A closed breaker must not be racked. An upright rod, 10 across, drops its chisel nose into a notch of a guide rod, and it has to rise by 5 before the truck can move. I need a collar on that rod which meets the mechanism's cam roller when the breaker is closed, and so keeps the nose in.

The roller is 30 across and lies crosswise. It covers a strip from 7.4 to 21.4 left of the rod's axis. With the breaker latched, its underside stands over the rod; during closing it dips 0.9 lower for a moment and must not strike the collar. When the breaker opens, it lifts well away.

To the right, a flat steel partition stands 15 from the rod's axis. Use it to keep the nose square to its notch.

Someone forcing the crank drives the rod upward with about 2,250 N. One per breaker, 1,500 a year.

The collar has two jobs: to stop under the roller, and to keep the rod from turning. A plain rectangular block does both, where a round collar would let the nose twist.

It is 26 x 28 x 10, sawn from steel bar. On the right it ends 0.5 from the partition. With 26 of length beside that wall, it can turn by only about 2°. On the left it reaches 13.5 from the rod's axis and so lies 6 under the roller.

Its top is set 1.4 below the latched roller. That clears the dip of 0.9, and the rod can rise by 1.4 of the 5 it needs.

The roller presses off centre, so the section through the rod's hole bends with 2,250 N × 10.5 mm / 248 mm³ = 95 MPa. A 4 mm cross pin holds the collar on the rod, at 2,250 / (2 × 12.6) = 90 MPa in shear. The block is tumbled and zinc-plated.

CAD program (CadQuery, mm):

```python
"""Interlock collar. Lies 1.4 under the cam roller when the breaker is latched, so that the rod can't leave its notch; it runs along the middle partition and keeps the nose square."""

import cadquery as cq

GUIDE_Y = 46
FEELER_D = 10
FEELER_COLLAR_SIZE = (26, 28, 10)
FEELER_COLLAR_PLAY = 0.5
PLATE_T = 5
MIDDLE_Y = -26
MIDDLE_LEFT = MIDDLE_Y - PLATE_T

(long, wide, high), face = FEELER_COLLAR_SIZE, MIDDLE_LEFT + GUIDE_Y - FEELER_COLLAR_PLAY
collar = (
    cq.Workplane("XY")
    .box(long, wide, high)
    .translate((0, face - wide / 2, 0))
    .cut(cq.Workplane("XY").circle((FEELER_D + 0.1) / 2).extrude(high, both=True))
    .cut(cq.Workplane("YZ").circle(4 / 2).extrude(long, both=True))
)

result = collar
```
